Each end of a 0.5 kg magnet rotor needs a piece of metal that can be cut away to balance it. The rotor turns at 4,500 rpm, and about 3 g mm of unbalance may remain at the end.

The shaft seat is 13.97 mm in diameter. At the front, the ring also sets the distance from the shaft's 17 mm collar to the first rotor core: exactly 3 mm. At the rear, the same ring lies against the last core, with 1 mm of seat beyond it. The magnets reach 29 mm diameter, and the whole rotor slides through a 30.6 mm stator bore.

The ring touches the core and lies 0.1 mm from the magnets, so it must not lead their flux across. It runs hot and stays on for life. We use 20,000 a year.

The ring has to be non-magnetic, heavy for its size and easy to cut. Free-cutting brass is all three, and the shape is a plain turned ring parted from bar and faced on its back.

The outside is 28 mm, below the magnets, so it never comes first in the stator bore. With a 14 mm bore and 3 mm of thickness it weighs about 12 g. A long 4 mm end mill going 2 mm deep removes 0.21 g, which at radius 11 corrects 2.35 g mm, so a few shallow cuts are enough and the ring stays whole. The mill passes the shaft's collar with 0.5 mm to spare and leaves 1 mm of brass under each cut; a drill that deep would put its point through the ring.

The bore leaves 0.03 mm on the shaft for retaining compound, and no press fit pushes the shaft out of true. Both ends of the bore have a 0.5 mm chamfer, so the same ring fits either end of the rotor and either way round.

The part in build123d (millimetres):

```python
"""Balance ring."""

from build123d import *

LEAD_IN = 0.5
CORE_BORE = 14
RING_D, RING_T = 28, 3


def turned(profile, mode=Mode.ADD):
    """Revolves an outline of (radius, z) about z, in the part that is being built."""
    revolve(Face(Wire.make_polygon([(r, 0, z) for r, z in profile])), Axis.Z, mode=mode)


RING_BORE = [(CORE_BORE / 2 + LEAD_IN, RING_T), (CORE_BORE / 2, RING_T - LEAD_IN), (CORE_BORE / 2, LEAD_IN), (CORE_BORE / 2 + LEAD_IN, 0)]

with BuildPart() as ring:
    turned([(RING_D / 2, 0), (RING_D / 2, RING_T), *RING_BORE])

result = ring.part
```
